- Adjustable shelf of a tool cabinet, lifted out by hand. At least 800 x 350 mm of usable surface.
- Datum: shelf centre; x across, y to the rear.
- It rests on four upturned tongues at x = ±438, each 12 wide. Each forms a trough from |y| = 195 to 201.5, closed on the inner side by a lip 2 thick and 7 high.
- Side ribs stand at x = ±454.7 and posts at y = ±203.5.
- A hat-section stiffener, 896 long, 80 wide and 15 high, is fixed under the deck along x.
- Load: 667 N spread evenly. Sag 5 mm at most, no lasting bend.
- Damp, oil, dropped tools.
- 90,000 a year.

The shelf stands on its front and rear rims, close to the corners, so the load has to reach those corners. It is a tray of 1 mm DC01, 906 x 398 x 17, blanked in one stroke, folded and powder coated.

The ends turn in by 10 at the bottom, and the stiffener's ends bear on these returns. The corners are closed to a gap of about 0.3 mm and welded, so an end rim can hand its load to the long rims and on to the tongues.

The long rims turn in by 10 as well. With the stiffener, the section sees 667 x 876 / 8 = 73,000 N·mm, about 68 MPa at its lower edge.

The returns make room for the tongues. Those on the long rims stop 56 from the ends, which also lets the brake's punch out. Those on the ends stop 10 short, 4 mm clear of a tongue's lip.

CAD program (FreeCAD, mm):

```python
"""Shelf. The stiffener bears on the ends' returns, and closed corners hand its load on to the tongues."""

import FreeCAD as App
import Part
from FreeCAD import Vector

T_TRAY = 1
RETURN = 10
SHELF_W, SHELF_D, SHELF_H = 906, 398, 17
SEAT_ROOM, CORNER_GAP = 10, 0.4            # room for a tongue beside a return; what a rim's two ends fall short together, for a gap of 0.28 across each corner
CUT_BACK = 56


def bar(span, height, length, z):
    """A box along Y, centred at height z."""
    return Part.makeBox(span, length, height, Vector(-span / 2, -length / 2, z - height / 2))


def turned(shape, angle):
    return shape.rotated(Vector(0, 0, 0), Vector(0, 0, 1), angle)


def channel(angle, span, h, t, length, rim=0):
    """A face with both edges folded down, and returns if it has a rim; the inside radius is t."""
    middle = -h / 2

    def bent(box, radius):
        along = [e for e in box.Edges if abs(e.Curve.Direction.y) > 0.5]
        bends = along if rim else [e for e in along if e.CenterOfMass.z > middle]
        return box.makeFillet(radius, bends)

    outer = bent(bar(span, h, length, middle), 2 * t)
    inner = bent(bar(span - 2 * t, h - 2 * t, length, middle), t)
    opening = bar(span - 2 * (rim or t), 4 * t, length, -h)
    return turned(outer.cut(inner).cut(opening), angle)


def tray(w, d, h, t):
    return channel(0, w, h, t, d - 4 * t).fuse(channel(90, d, h, t, w - 4 * t))


def returns(body, angle, span, h, t, rim, length):
    """Returns along the middle of two opposite rims of a tray, with a relief at each end."""
    for x in (-span / 2, span / 2):
        relief = bar(2 * t, 6 * t, length + 4 * t, -h).translated(Vector(x, 0, 0))
        body = body.cut(turned(relief, angle))
    return body.fuse(channel(angle, span, h, t, length, rim))


t, w, d, h = T_TRAY, SHELF_W, SHELF_D, SHELF_H

upright = -(h + 3 * t) / 2
corners = (
    bar(w - 2 * t - CORNER_GAP, h - 3 * t, d, upright)
    .fuse(bar(w, h - 3 * t, d - 2 * t - CORNER_GAP, upright))
    .cut(bar(w - 2 * t, h - 3 * t, d - 2 * t, upright))
)

shelf = tray(w, d, h, t).fuse(corners).removeSplitter()
shelf = returns(shelf, 90, d, h, t, RETURN, w - 2 * CUT_BACK)
shelf = returns(shelf, 0, w, h, t, RETURN, d - 2 * SEAT_ROOM)

result = shelf.removeSplitter()
Part.show(result)
```
